- This lever pushes a robot's bumper forward and tells a switch when the bumper is hit.
- Datum: its pivot, x outward, y aft. It turns on a fixed nylon sleeve, 6.0 mm across, with 2.7 mm between boss and flange.
- Bumper: a smooth inner wall near (20, −16), 16° askew with its outer end aft, which moves up to 3 mm aft.
- Tension spring: fixed end at (40, 20), pulling 0.9 N along x; hook of 0.4 mm wire.
- Switch: its leaf's tip lies at y = 21.6 and trips when pushed to x = −3.1. That must happen after about 2 mm of bumper travel.
- The bumper's end stop is elsewhere; the lever carries only spring and switch.
- Household dust, no lubrication. 100,000 a year.

Bumper travel must reach the switch about one to one, so both arms get the same working length: the nose lies 20 mm out in x, the tail 20 mm aft in y. As the wall is askew, two millimetres at the bumper move the tail some 2.3 mm toward the leaf, and the spring's 0.9 N arrives at the bumper as about 1.1 N.

Acetal slides dry on nylon and on the bumper, and a flat plate moulds in the simplest tool. It is 2.4 mm thick, which leaves 0.3 mm of play under the flange; the 6.3 mm hole leaves as much round the sleeve.

The nose is rounded to 2.5 mm, so it rolls and slides on the wall as the lever turns. The tail has a radius of 3 mm, which puts its flank 2 mm from the trip point at rest. The spring hooks into a closed 1.8 mm eye with 1.5 mm of wall outside it. In the 5 mm wide arm, 18 N mm gives 18 / 10 = 1.8 MPa.

The part in FreeCAD (millimetres):

```python
"""Left lever."""

import math
import FreeCAD as App
import Part
from FreeCAD import Vector

BUMPER_Z = 19.5
BUMPER_IN = 155.8
TONGUE_X = 44
SLEEVE_D = 6
SLOT_PLAY = 0.3
LEVER_AT, LEVER_Z, LEVER_T, LEVER_TAIL, LEVER_TIP = (22, -134), 33.2, 2.4, (2, 20), 2.5
TAIL_R = 3


def lean(height, degrees):
    return height * math.tan(math.radians(degrees))


def lever_tip():
    """Centre of the lever's nose from its pivot, where it touches the bumper's inner wall."""
    r = BUMPER_IN + lean(LEVER_Z - BUMPER_Z, 0.55) - LEVER_TIP - 0.02
    return TONGUE_X - 2 - LEVER_AT[0], -math.sqrt(r**2 - (TONGUE_X - 2) ** 2) - LEVER_AT[1]


def arm(end, r):
    """Arm from the pivot to a round end of radius r."""
    along = Vector(end).normalize() * r
    across = Vector(-along.y, along.x, 0)
    outline = Part.Wire([
        Part.LineSegment(-across, end - across).toShape(),
        Part.Arc(end - across, end + along, end + across).toShape(),
        Part.LineSegment(end + across, across).toShape(),
        Part.LineSegment(across, -across).toShape(),
    ])
    return Part.Face(outline).extrude(Vector(0, 0, LEVER_T))


side = 1

tip, tail = [Vector(side * x, y, 0) for x, y in (lever_tip(), LEVER_TAIL)]

# the hub's seam is turned under the tail
hub = Part.makeCylinder(5.5, LEVER_T).rotated(Vector(0, 0, 0), Vector(0, 0, 1), 90)
lever = hub.multiFuse([arm(tip, LEVER_TIP), arm(tail, TAIL_R)]).removeSplitter()
lever = lever.cut(Part.makeCylinder((SLEEVE_D + SLOT_PLAY) / 2, LEVER_T))
eye = Part.makeCylinder(1.8 / 2, LEVER_T, tail + Vector(side * 0.6, 0, 0))  # closed eye for the spring's hook
lever = lever.cut(eye)

result = lever.removeSplitter()
Part.show(result)
```
